- Pulls the piston of a spring balancer whenever a robot's arm leans.
- With the arm upright, the balancer's two pivots are 970 mm apart. The upper pivot is the datum.
- The piston's spring side is then 130 mm from it, and the rod's end meets the piston there. An M16 screw comes through the piston and reaches 30 mm further.
- The lower eye's shank ends 100 mm short of the lower pivot. An M16 stud stands 30 mm out of it.
- Between them the rod slides 244 mm through a self-lubricating bush of 31.87 mm bore and a wiper for 1 1/4 inch.
- Tension: 3.2 to 11.5 kN, several hundred strokes an hour.
- The outer part runs in abrasive cement dust.
- One per robot, 200 robots a year.

Dust on a sliding surface decides the material. I use ground, induction-hardened shafting of 31.75 mm with hard chrome on it. It arrives straight and to size for the bush, so it needs only sawing, chamfering, tapping and the chrome.

The length follows from the upright position: 970 - 130 - 100 = 740 mm.

Both ends get an M16 thread, 34 mm deep, in the soft core inside the hardened skin. No thread or shoulder has to be cut on the hard outside, and the rod keeps one diameter between its end chamfers, so it can go through bush and wiper from either side. Sharp ends would cut the wiper's lip on the way in and let the dust reach the bush. So both ends have a chamfer 3 mm long at 20 degrees to the axis, down to 29.6 mm, ground before the chrome goes on.

The screws are the weakest place. M16 has 157 mm² of stress area, so 11.5 kN gives 73 MPa. The rod itself sees about 20 MPa round its threaded holes.

The part in FreeCAD (millimetres):

```python
"""Piston rod, along Z. Z = 0 is its end at the piston, 130 mm from the upper pivot with the arm upright; +Z points to the lower eye."""

import math
import FreeCAD as App
import Part
from FreeCAD import Vector

PITCH = {3: 0.5, 4: 0.7, 5: 0.8, 6: 1, 8: 1.25, 10: 1.5, 12: 1.75, 16: 2, 20: 2.5}
PISTON_ROD_D = 31.75
PISTON_ROD_L = 740
LEAD_IN_L, LEAD_IN_ANGLE = 3, 20  # chamfer at both ends, its angle from the axis: a sharp end would cut the wiper's lip


def pilot_depth(d, depth):
    return depth + 3 * PITCH[d]


def tap(part, z, way, d, depth):
    """Cuts a tapped hole along Z from the level z; way is 1 or -1."""
    at, direction = Vector(0, 0, z), Vector(0, 0, way)
    r = d / 2
    core = r - PITCH[d] / 2
    part = part.cut(Part.makeCylinder(r, depth, at, direction))
    return part.cut(Part.makeCylinder(core, pilot_depth(d, depth), at, direction))


r = PISTON_ROD_D / 2
end_r = r - LEAD_IN_L * math.tan(math.radians(LEAD_IN_ANGLE))
z0 = 0
z1 = PISTON_ROD_L

piece = Part.makeCylinder(r, z1 - z0 - 2 * LEAD_IN_L, Vector(0, 0, z0 + LEAD_IN_L))
piece = piece.multiFuse([
    Part.makeCone(end_r, r, LEAD_IN_L, Vector(0, 0, z0)),
    Part.makeCone(r, end_r, LEAD_IN_L, Vector(0, 0, z1 - LEAD_IN_L)),
]).removeSplitter()
piece = tap(piece, z0, 1, 16, 34)
piece = tap(piece, z1, -1, 16, 34)

result = piece
Part.show(result)
```
